In the base joint of a robot arm, this ring sets the strain-wave gear's fixed spline true to the output bearing and passes 802 N m peak torque into the cast housing; the bearing's tilt, up to 1534 N m, also goes through its flange; 300 a year. Measured back from the bearing's rear face, the bearing has a 155.98 pilot 3 deep and sixteen M6 screws on a 165 circle that run on into the casting, whose seat lies 12 back in a 176 recess and continues as a 135.15 bore with a 6 mm dowel on the same circle. The spline's face is 34 back, with a 107.98 pilot 3 deep and twelve M6 screws from behind on a 120 circle, reaching 14.5 in; a 100 mm flexing cup turns inside, in grease that must not escape, and bearing and ring must stay together before the casting is fitted, for which the bearing has two holes for M4 screws, opposite each other on the 165 circle.

Both pilots must share one axis, or the gear runs out of true. I therefore turn the ring from 6061-T6, with bores of 156 and 108 that leave 0.02 mm of play.

The 12 mm flange, 175.4 across, is clamped between bearing and casting by the long M6 screws. At 8.3 kN each, sixteen grip 16 x 8.3 x 0.15 x 82.5 = 1640 N m, twice the peak. The tilt pulls on the worst-placed screw with 4 x 1534 / (16 x 0.165) = 2.3 kN, well under its 8.3 kN, so the faces stay shut. The dowel hole has 0.1 mm of play, because it only clocks the ring.

Behind the flange the barrel is 135 across with a 13.5 mm wall, thick enough for the spline's M6 threads. They are blind, 17 deep, so they open no path for grease. Dry, these twelve screws grip only 12 x 8.3 x 0.15 x 60 = 896 N m, 1.1 times the peak, so the spline's face gets anaerobic flange sealant, which doubles the grip. It also keeps the grease in: bare metal faces would let it creep out, and the O-ring seals only the barrel to the casting. The bearing's face therefore gets the same sealant when the joint is put together, spread over all of it, because only 0.7 mm of land lies between the pilot's chamfer and the screw holes. A groove 2 wide and 1.15 deep holds a 1.5 mm O-ring against the casting's bore, behind the flange, which keeps the flange screws outside the seal. Two M4 threads in the flange hold the bearing until the joint is in its casting.

CAD program (CadQuery, mm):

```python
"""Gear case 40B. The bearing's rear face is at z = -35, and back is toward -z."""

import math
import cadquery as cq

PITCH = {4: 0.7, 6: 1}
TAP_DRILL = {4: 3.3, 6: 5}
CLEAR = {4: 4.5, 6: 6.6}
DRILLED_SLIP = 0.1
FLANGE_PLAY = 0.6
EDGE = 0.5  # lead-in chamfer

d = 135
race = 141
bearing_w = 34
case_l = 34
case_bore = 108
spline_w = 17
flange = (176, 12)
flange_dowel = 6
stack_screws = (6, 25, 12, 120)  # thread, length, count, pitch circle
stack_sunk = 6.5
flange_screws = (6, 50, 16, 165)
holding_screw = (4, 35)

PILOT = 3
GROOVE = (2, 1.15, 6)  # width, depth, distance behind the flange

z_case = -1 - bearing_w
z_seat = z_case - flange[1]
z_spline = z_case - case_l
z_motor = z_spline - spline_w
z_stack_heads = z_motor + stack_sunk
z_recess = z_case - PILOT - 0.5
pilot = race + 15

# How far the stack screws reach into the gear case.
stack_grip = stack_screws[1] - abs(z_stack_heads - z_spline)

# The O-ring lies behind the flange, so that the flange screws stay outside the seal.
front = z_seat - GROOVE[2] + GROOVE[0] / 2
rear = z_seat - GROOVE[2] - GROOVE[0] / 2
o_ring_bore = round(d - 2 * GROOVE[1], 1)
r_flange = (flange[0] - FLANGE_PLAY) / 2

gear_case = (
    cq.Workplane("XZ")
    .polyline([
        (case_bore / 2, z_recess - EDGE),
        (case_bore / 2 + EDGE, z_recess),
        (pilot / 2, z_recess),
        (pilot / 2, z_case - EDGE),
        (pilot / 2 + EDGE, z_case),
        (r_flange - EDGE, z_case),
        (r_flange, z_case - EDGE),
        (r_flange, z_seat + 0.8),
        (r_flange - 0.8, z_seat),
        (d / 2, z_seat),
        (d / 2, front),
        (o_ring_bore / 2, front),
        (o_ring_bore / 2, rear),
        (d / 2, rear),
        (d / 2, z_spline + EDGE),
        (d / 2 - EDGE, z_spline),
        (case_bore / 2 + EDGE, z_spline),
        (case_bore / 2, z_spline + EDGE),
    ])
    .close()
    .revolve(360, (0, 0, 0), (0, 1, 0))
)

# stack screws, tapped from the rear
m = stack_screws[0]
r = TAP_DRILL[m] / 2
tap_depth = math.ceil(stack_grip + 1.5 * PITCH[m] + 0.1)
depth = tap_depth + math.ceil(2 * PITCH[m])
tapped_hole = (
    cq.Workplane("XZ")
    .polyline([
        (0, z_spline),
        (m / 2, z_spline),
        (m / 2, z_spline + tap_depth),
        (r, z_spline + tap_depth),
        (r, z_spline + depth),
        (0, z_spline + depth + r * math.tan(math.radians(31))),
    ])
    .close()
    .revolve(360, (0, 0, 0), (0, 1, 0))
    .val()
)
stack_holes = (
    cq.Workplane("XY")
    .polarArray(stack_screws[3] / 2, 0, 360, stack_screws[2])
    .eachpoint(lambda loc: tapped_hole.moved(loc))
)
gear_case = gear_case.cut(stack_holes)

# flange screws
r_screws = flange_screws[3] / 2
through = flange[1] + 1
gear_case = (
    gear_case.copyWorkplane(cq.Workplane("XY", origin=(0, 0, z_case)))
    .polarArray(r_screws, 180 / flange_screws[2], 360, flange_screws[2])
    .hole(CLEAR[flange_screws[0]], through)
    # For a dowel that only clocks, beside a pilot.
    .pushPoints([(r_screws, 0)])
    .hole(flange_dowel + DRILLED_SLIP, through)
    # Two screws keep a wide bearing on its gear case until the module is in its casting.
    .pushPoints([(0, r_screws), (0, -r_screws)])
    .hole(holding_screw[0], through)
)

# Both end faces get anaerobic flange sealant when the joint is put together, which keeps the grease in.
result = gear_case
```
